This lid closes the battery case of a toy quadcopter for good, and its rear end also completes the aircraft's roof. Measured from the floor, with the tail toward +y, it meets the tray at z = 25.8 on an outline 22.9 mm wide from y = −3 to 41.8. Tongues of the tray rise 0.9 mm above that joint, 10.25 mm either side of the middle. The cell inside is 20 mm wide, lies from y = 5.3 to 37.3, and tops out at z = 31.3. A connector 6.4 mm wide faces out at the front, up to z = 27.8. The case slides in from the tail through an opening in the body's rear wall, at y = 27.5, with ribs and edge at z = 33.2 and rails 11.7 mm either side. Behind that wall the roof's line goes on from z = 35.4, falling 8.5°, and propellers pass at z = 38. Quantity: 100,000 a year.

Users handle this case at every charge, so the cell must stay shut in. The lid is injection-moulded ABS with 1.1 mm walls, to be welded to the tray ultrasonically. Walls that end flat at z = 25.8 would weld unevenly, so a ridge that melts runs under their middle, 0.3 mm high with a 90° tip, all round but for the connector's notch. Its section of 0.09 mm², spread over the 1.1 mm wall, leaves a film of at most 0.08 mm. The tray's side tongues fit inside the lid's walls with 0.1 mm of play and line it up for that.

The front part is flat at z = 33.0, which clears the body's ribs by 0.2 mm, or by 0.12 mm with the thickest film in the joint, and leaves 0.6 mm above the cell. Its nose slopes down, so a battery pushed in slightly high finds its way under the ribs.

At y = 27.7, just behind the body's rear wall, the lid steps up into a hump. This carries the roof's line on to the tail and gives fingers two sides to pinch. The hump is hollow, so it adds little mass. Corners within the hollow have radii of at least 0.55 mm against cracking when it is dropped. Cracks would also start from a sharp corner outside at the hump's foot or at the top of the notch, so these have radii of 0.3 mm and 0.2 mm. The notch ends 0.2 mm above the connector, which keeps its round corners off it. A notch at the front leaves the connector open, and the whole piece draws without slides.

CAD program (CadQuery, mm):

```python
"""Battery lid."""

import math
import cadquery as cq

WALL = 1.0
DRAFT = 1.0
INSIDE_R = 0.55
PLAY = 0.1
PACK_W, PACK_FRONT, PACK_BACK = 22.9, -3, 41.8
PACK_Z, PACK_SEAM, PACK_TOP, PACK_WALL = 22.8, 25.8, 33, 1.1
PACK_FLOOR = PACK_Z + WALL
HUMP_Y, HUMP_BACK, HUMP_Z, HUMP_CROWN, HUMP_FALL = 27.7, 38.2, 35.4, 0.5, 8.5
CONTACT_W = 6.4
CONTACT_H = 4.0
NOSE_RAMP = (1.7, 1.0)
FOOT_R, NOTCH_R = 0.3, 0.2  # outside at the hump's foot, and at the notch's upper corners
RIDGE_H = 0.3  # the ridge that melts in the weld


def slope(degrees):
    return math.tan(math.radians(degrees))


def plan(z, inset=0.0):
    """The pack's outline at height z, each side moved in by inset."""
    return (
        cq.Workplane("XY", origin=(0, (PACK_FRONT + PACK_BACK) / 2, z))
        .rect(PACK_W - 2 * inset, PACK_BACK - PACK_FRONT - 2 * inset)
        .val()
    )


def block(z0, z1, inset=0.0, r=1.5):
    """A plan drawn from z0 to z1 with draft and round corners."""
    outlines = [plan(z, inset + abs(z - z0) * slope(DRAFT)) for z in (z0, z1)]
    return (
        cq.Workplane(obj=cq.Solid.makeLoft(outlines, True))
        .edges()
        .filter(lambda e: e.BoundingBox().zlen > 1)
        .fillet(max(r - inset, INSIDE_R + 0.15))
    )


def contact_window():
    """The connector's place in the front wall of the case."""
    return (
        cq.Workplane("XY", origin=(0, PACK_FRONT + 0.5, PACK_FLOOR))
        .box(CONTACT_W + PLAY, 2, CONTACT_H + NOTCH_R, centered=(True, True, False))  # the round corners lie above the connector
        .edges("|Y and >Z")
        .fillet(NOTCH_R)
    )


def lid_form(inset=0.0):
    """A ramp at the nose, low under the roof, then a hump that carries the roof's line on to the tail."""
    run, fall = NOSE_RAMP
    side = (
        cq.Workplane("YZ")
        .polyline([
            (PACK_FRONT - 1, PACK_SEAM),
            (PACK_BACK + 0.3 - 1.1 * inset, PACK_SEAM),
            (HUMP_BACK - 1.1 * inset - 1.4, 37),
            (HUMP_Y + inset + 0.1, 37),
            (HUMP_Y + inset, PACK_TOP - inset),
            (PACK_FRONT + run + 0.3 * inset, PACK_TOP - inset),
            (PACK_FRONT - run, PACK_TOP - 2 * fall - 1.2 * inset),
        ])
        .close()
        .extrude(PACK_W, both=True)
    )

    # the crowned roof falls towards the tail
    half, eaves = PACK_W / 2 + 1, HUMP_Z - HUMP_CROWN - inset
    reach = 40
    section = (
        cq.Workplane("XZ", origin=(0, HUMP_Y - reach, reach * slope(HUMP_FALL)))
        .moveTo(-half, eaves)
        .threePointArc((0, eaves + HUMP_CROWN), (half, eaves))
        .lineTo(half, 10)
        .lineTo(-half, 10)
        .close()
        .val()
    )
    roof = cq.Solid.extrudeLinear(
        cq.Face.makeFromWires(section),
        cq.Vector(0, 2 * reach, -2 * reach * slope(HUMP_FALL)),
    )

    form = block(PACK_SEAM, PACK_SEAM + 12, inset).intersect(side).intersect(cq.Workplane(obj=roof))
    if not inset:
        form = form.faces(">Z").edges("not <Y").fillet(1)
        form = form.edges(cq.selectors.NearestToPointSelector((0, HUMP_Y, PACK_TOP))).fillet(FOOT_R)
    elif inset == PACK_WALL:
        # every crease lies clear of the seam; the round corners' own edges start on it
        form = form.edges().filter(lambda e: e.BoundingBox().zmin > PACK_SEAM + PLAY).fillet(INSIDE_R)
    return form


def weld_ridge():
    """The ridge under the middle of the walls, with a 90 degree tip. It melts into the joint with the tray."""
    solids = []
    for side in (1, -1):
        outlines = []
        for dz in (0.1, -RIDGE_H - 0.1):
            inset = PACK_WALL / 2 - side * (RIDGE_H + dz)
            outline = plan(PACK_SEAM + dz, inset)
            outlines.append(outline.fillet2D(1.5 - inset, outline.Vertices()))
        solids.append(cq.Workplane(obj=cq.Solid.makeLoft(outlines, True)))
    outer, inner = solids
    return outer.cut(inner)


def make_battery_lid():
    return (
        lid_form()
        .cut(lid_form(PACK_WALL))
        .union(weld_ridge())
        .cut(contact_window())
    )


result = make_battery_lid()
```
